Below the forearm of a toy robot sits this left hand, which a child turns 90 degrees each way in a 7.6 mm bore through the forearm's 2 mm end wall; a 7 x 1.5 mm O-ring squeezed to 1.2 mm above that wall holds it, and two ribs above the ring stop it, with faces 2.4 mm ahead of the wrist axis that begin 4.9 mm to either side. From the wall's lower face down, a thumb piece covers the heel 7.5 mm inward of the axis with two 4.54 mm pegs, 2.9 mm long, at 4.1 mm down and 7 mm fore and aft, and at 26.5 mm a 2 x 22 mm spring pin runs fore and aft through a finger block's knuckle, 4.4 mm thick and 15.2 mm long, which folds from 30 to 90 degrees toward the palm. Expect a 20 N tug at the knuckle, and 100,000 hands a year.

Wrist peg, palm and knuckle eyes fit in one ABS moulding, with two slides for the pin's bore. The 7.2 mm peg has 0.2 mm of play a side. Its 10.4 mm flange starts 3.2 mm up, above wall and ring, and is coned so that the ring slips over.

On the flange stands a lug 4.8 mm wide. After 90 degrees either way its flank lies 2.4 mm from the axis and lands flat on a rib.

The eyes stand 15.6 mm apart, which gives the knuckle 0.2 mm at each end. They are short, so the pin rubs in them and stays fast in the longer knuckle. The heel has two 4.6 mm holes for the thumb's pegs. The back of the hand is hollowed from the palm to a 2.2 mm wall, and grooved to suggest fingers.

Two pockets core the peg. There the tug of 20 x 26.7 = 534 N mm gives about 25 MPa, under the 40 or so at which ABS yields.

CAD program (build123d, mm):

```python
"""Hand left. The origin is on the wrist axis, at the lower face of the forearm's end wall; X runs backward, Y up and Z outward, away from the palm."""

import math
from bisect import bisect
from functools import cache
from itertools import accumulate
from build123d import *

WALL = 1.5
DRAFT = 1.0
CORE_DRAFT = 0.7                # bosses, bores and deep flat faces
PLAY = 0.2                      # running clearance a side between mouldings
PEG_D = 2.4
TUBE_D = 7.2
RING_GAP = 1.2
FLANGE_CONE = 0.6
PALM = 26.5
FINGER_OPEN, FINGER_RANGE = 30, 60
WRIST_FLANGE, WRIST_LUG = 10.4, (6.6, 2.4, 3)                               # the stop lug's radius, half width and height
HAND_ROWS = [(-30.4, -9.8, 9.8, 2.2, 2.2, 5), (-26.5, -10.4, 10.4, 6.2, 6.2, 5), (-21, -11, 11, 9.6, 9.6, 5), (-14.5, -11.5, 11.5, 11.3, 11.3, 4.5), (-8, -11.6, 11.6, 10.8, 10.8, 4.5), (-3, -11, 11, 8.8, 8.8, 4.5), (0.5, -10, 10, 6.4, 6.4, 4.5)]
HEEL_OF_HAND = (-8, -7.5)
KNUCKLE_R = 2.2
KNUCKLE_HALF = 7.6
FINGER_HALF = 1.9
FINGER_PITCH = 5.2
SHAFT_D = 2


def sin(degrees):
    return math.sin(math.radians(degrees))


def cos(degrees):
    return math.cos(math.radians(degrees))


def tan(degrees):
    return math.tan(math.radians(degrees))


def even(rows, step):
    """Rows at even steps, on curves that pass through the given ones and never overshoot them."""
    steps = [math.hypot(b[0] - a[0], max(abs(v - u) for u, v in zip(a[1:], b[1:]))) for a, b in zip(rows, rows[1:])]
    rates = [[(v - u) / h for u, v in zip(a, b)] for a, b, h in zip(rows, rows[1:], steps)]
    slopes = [rates[0], *([2 * p * q / (p + q) if p * q > 0 else 0 for p, q in zip(a, b)] for a, b in zip(rates, rates[1:])), rates[-1]]
    out, count = [], max(round(sum(steps) / step), 5)
    for i in range(count):
        s, k = i * sum(steps) / (count - 1), 0
        while k < len(steps) - 1 and s > steps[k]:
            s, k = s - steps[k], k + 1
        t, h = s / steps[k], steps[k]
        out.append([(1 + 2 * t) * (1 - t) ** 2 * a + t * (1 - t) ** 2 * h * p + t * t * (3 - 2 * t) * b + t * t * (t - 1) * h * q for a, b, p, q in zip(rows[k], rows[k + 1], slopes[k], slopes[k + 1])])
    return out


def inset_rows(rows, by, ways):
    """Rows moved in square to the skin. ways: for each size after the station, the way that is outward."""
    out = []
    for k, row in enumerate(rows):
        a, b = rows[max(k - 1, 0)], rows[min(k + 1, len(rows) - 1)]
        slopes = [way * (b[i] - a[i]) / (b[0] - a[0]) for i, way in enumerate(ways, 1)]
        mean = sum(slopes) / len(slopes)
        shift = by * mean / math.hypot(1, mean)
        out.append((row[0] + shift, *(v + way * (s * shift - by * math.hypot(1, s)) for v, way, s in zip(row[1:], ways, slopes)), *row[len(ways) + 1:]))
    return out


def bow(y, fine, count=12):
    """The closed section at y whose curved side follows the dense points (x, z), from the parting back to it."""
    fine = [Vector(x, y, z) for x, z in fine]
    run = [0, *accumulate((b - a).length for a, b in zip(fine, fine[1:]))]
    spots = [(bisect(run, s := run[-1] * k / count) - 1, s) for k in range(1, count)]
    points = [fine[0], *(fine[i] + (fine[i + 1] - fine[i]) * ((s - run[i]) / (run[i + 1] - run[i])) for i, s in spots), fine[-1]]
    ways = [Vector(-tan(3 * DRAFT), 0, way).normalized() * (run[-1] / count) for way in (1, -1)]
    return Wire([Edge.make_spline(points, ways, parameters=list(range(count + 1)), scale=False), Edge.make_line(fine[-1], fine[0])])


def arch(y, x0, x1, high, n):
    """A section that rises from the parting with draft; n = 2 is an ellipse, 4 nearly square."""
    fine = []
    for k in range(181):
        rise = sin(k) ** (2 / n) if 0 < k < 180 else 0
        half = (x1 - x0) / 2 - tan(2 * DRAFT) * high * rise
        fine.append(((x0 + x1) / 2 + half * math.copysign(abs(cos(k)) ** (2 / n), cos(k)), high * rise))
    return bow(y, fine)


def skin(rows, half=1, inset=0, step=4):
    """Half of a sculpted body, lofted along Y and standing on the parting. half: 1 takes the first height of each row, -1 the second."""
    rows = inset_rows([(*r[:3], r[3 if half > 0 else 4], r[5]) for r in rows], inset, (-1, 1, 1))
    return Solid.make_loft([arch(*row) for row in even(rows, step)])


def outline(points):
    """A closed outline through corners (x, y) or (x, y, radius)."""
    marks = []
    for k, p in enumerate(points):
        before, here, after = (Vector(*q[:2]) for q in (points[k - 1], p, points[(k + 1) % len(points)]))
        r, a, b = p[2] if len(p) > 2 else 0, (before - here).normalized(), (after - here).normalized()
        half = a.get_angle(b) / 2
        marks.append((here + a * (r / tan(half)), here + (a + b).normalized() * (r / sin(half) - r), here + b * (r / tan(half))) if r else (here,))
    edges = []
    for mark, following in zip(marks, marks[1:] + marks[:1]):
        edges += [Edge.make_three_point_arc(*mark)] if len(mark) > 1 else []
        edges.append(Edge.make_line(mark[-1], following[0]))
    return Wire(edges)


def grown(points, by):
    """The points of an outline, moved outward by a distance."""
    turn = math.copysign(1, sum(a[0] * b[1] - a[1] * b[0] for a, b in zip(points, points[1:] + points[:1])))
    out = []
    for k, p in enumerate(points):
        before, here, after = (Vector(*q[:2]) for q in (points[k - 1], p, points[(k + 1) % len(points)]))
        a, b = (here - before).normalized(), (after - here).normalized()
        n, m = Vector(a.Y, -a.X) * turn, Vector(b.Y, -b.X) * turn
        q = here + (n + m) * (by / (1 + n.dot(m)))
        convex = math.copysign(1, a.cross(b).Z * turn)
        out.append((q.X, q.Y, max(p[2] + by * convex, 0.15)) if len(p) > 2 and p[2] else (q.X, q.Y))
    return out


def rect(x0, x1, y0, y1, r=0):
    return [(x0, y0, r), (x1, y0, r), (x1, y1, r), (x0, y1, r)]


def tiers(points, levels, line=outline, ruled=True):
    """A body through an outline at levels (z, how far it is moved in there)."""
    return Solid.make_loft([Pos(0, 0, z) * line(grown(points, -by)) for z, by in levels], ruled=ruled)


def mesa(points, z0, z1, draft=DRAFT, line=outline):
    """An outline raised from z0 to z1, narrowing by its draft; with a negative draft it widens."""
    if not draft:
        return Solid.extrude(Face(Pos(0, 0, z0) * line(points)), (0, 0, z1 - z0))
    return tiers(points, [(z0, 0), (z1, abs(z1 - z0) * tan(draft))], line)


def across(points, x0, x1):
    """A prism along X from its profile (y, z)."""
    return Solid.extrude(Plane.YZ.offset(x0) * Face(outline(points)), (x1 - x0, 0, 0))


def turned(profile, at=(0, 0)):
    """A body of revolution about Z at a place, from its profile (radius, z)."""
    return Solid.revolve(Pos(*at) * (Plane.XZ * Face(outline(profile))), 360, Axis((*at, 0), (0, 0, 1)))


def lying(profile, along, arc=180):
    """A body of revolution about X or Y from its profile (station, radius); 180 degrees of it stand on the parting."""
    if along == "X":
        return Solid.revolve(Face(outline(profile)), arc, Axis.X)
    return Solid.revolve(Face(outline([(r, s) for s, r in profile])), arc, Axis((0, 0, 0), (0, -1, 0)))


def shrunk(shape, about, factor):
    """A body scaled about a point of the parting: the floor of a shallow relief."""
    return shape.transform_geometry(Matrix([[factor, 0, 0, about[0] * (1 - factor)], [0, factor, 0, about[1] * (1 - factor)], [0, 0, factor, 0]]))


def clipped(shape, *others):
    """What a shape has in common with the others."""
    for other in others:
        shape = Compound(shape.intersect(other).solids())
    return shape


def peg_hole(at, depth, d=PEG_D, mouth=0):
    """Straight where its peg sits, and cored on with draft."""
    return turned([(0, mouth), (d / 2, mouth), (d / 2, mouth + 2.8), (d / 2 - depth * tan(DRAFT), mouth + depth), (0, mouth + depth)], at)


WRIST_WALL = 2
HAND_TOP = -0.1
THUMB_PEGS, THUMB_PEG_D = [(-7, -4.1), (7, -4.1)], 4.6
HEEL_POCKET = rect(-3.4, 3.4, HEEL_OF_HAND[0] + WALL, HAND_TOP - WALL, 0.8)
HINGE = (-PALM, 0)


def palm_hollow():
    """The inside of the hand's curl, as (y, z)."""
    return across([(HEEL_OF_HAND[0], -9), (HEEL_OF_HAND[0] - 0.2, 4.6, 3.6), (-19, 5, 6), (-PALM + 3.6, 0.6), (-PALM + 3.4, -9)], -14, 14)


def palm_pocket():
    return clipped(skin(HAND_ROWS[1:], 1, 2.2), mesa(rect(-12, 12, -PALM + 3.8, HEEL_OF_HAND[0] - 0.4), 0, 12))


def finger_sweep():
    """The room of the finger block's knuckle and root, from open to shut, as (y, z) about the hinge."""
    swing = lambda a, along, up: (-PALM - along * cos(a) - up * sin(a), -along * sin(a) + up * cos(a))
    shut = FINGER_OPEN + FINGER_RANGE
    return [swing(FINGER_OPEN, 0, FINGER_HALF), swing(FINGER_OPEN, 9, FINGER_HALF), swing(shut, 9, 3), swing(shut, 9, -FINGER_HALF), swing(shut, 0, -FINGER_HALF)]


def hand_hollows():
    half, r = KNUCKLE_HALF + PLAY, KNUCKLE_R + 0.3
    return [palm_hollow(), across(finger_sweep(), -14, 14), Pos(0, -PALM) * lying([(-half, 0), (-half, r), (half, r), (half, 0)], "X", 360)]


def hand_grooves():
    lines = [mesa(rect(k * FINGER_PITCH - 0.45, k * FINGER_PITCH + 0.45, -28.2, -15.6), 1, 13, 0) for k in (-1, 0, 1)]
    return Compound(lines[0].fuse(*lines[1:], mesa(rect(-10.2, 10.2, -15.9, -15.2), 1, 13, 0)).solids()).cut(shrunk(skin(HAND_ROWS, 1, 0, 3), (0, -12), 0.95))


def wrist_lug(y):
    r, half, high = WRIST_LUG
    return clipped(lying([(y, 0), (y, r), (y + high, r), (y + high, 0)], "Y", 360), mesa(rect(2, r + 1, y - 1, y + high + 1), -half, half, 0))


@cache
def make_hand_left():
    low, r, flange = HEEL_OF_HAND, TUBE_D / 2, WRIST_WALL + RING_GAP
    with BuildPart() as part:
        add(clipped(skin(HAND_ROWS, 1, 0, 3), mesa(rect(-14, 14, -PALM - 3.6, HAND_TOP), 0, 13, CORE_DRAFT)))
        add(hand_grooves(), mode=Mode.SUBTRACT)
        add(mesa([(-11.5, low[0], 0.6), (11.5, low[0], 0.6), (11, -3, 4), (10.1, HAND_TOP, 0.6), (-10.1, HAND_TOP, 0.6), (-11, -3, 4)], 0, low[1], CORE_DRAFT))
        add([palm_pocket(), mesa(HEEL_POCKET, low[1], 6.3, CORE_DRAFT), *(peg_hole(at, 13.3, THUMB_PEG_D, low[1]) for at in THUMB_PEGS)], mode=Mode.SUBTRACT)
        add(hand_hollows(), mode=Mode.SUBTRACT)
        for s in (-1, 1):
            x0, x1 = sorted((s * (KNUCKLE_HALF + PLAY), s * 11))
            add(Pos(0, -PALM) * lying([(x0, 0), (x0, 2.7), (x1, 2.7), (x1, 0)], "X", 360))
            add(across([(-PALM + FINGER_HALF, 1.8), (-PALM + FINGER_HALF, -4), (-PALM + FINGER_HALF + 1.4, -4), (-PALM + FINGER_HALF + 1.9, -2), (-PALM + FINGER_HALF + 1.95, 1.8)], *sorted((s * (KNUCKLE_HALF + PLAY + 0.1), s * 10.7))))
        add(lying([(-1, 0), (-1, 5.5), (0, 5.5), (0, r), (flange, r), (flange + 0.03, WRIST_FLANGE / 2), (flange + WALL - FLANGE_CONE, WRIST_FLANGE / 2), (flange + WALL - 0.07, WRIST_FLANGE / 2 - FLANGE_CONE), (flange + WALL, 0)], "Y", 360))
        add(wrist_lug(flange + 0.15))
        add([mesa(rect(-1, 1, 0.2, flange - 0.1, 0.5), s * 1.3, s * 4, -DRAFT) for s in (-1, 1)], mode=Mode.SUBTRACT)
        with BuildSketch(Plane.YZ):
            with Locations(HINGE):
                Circle(SHAFT_D / 2)
        extrude(amount=14, both=True, mode=Mode.SUBTRACT)
    return part.part


result = make_hand_left()
```
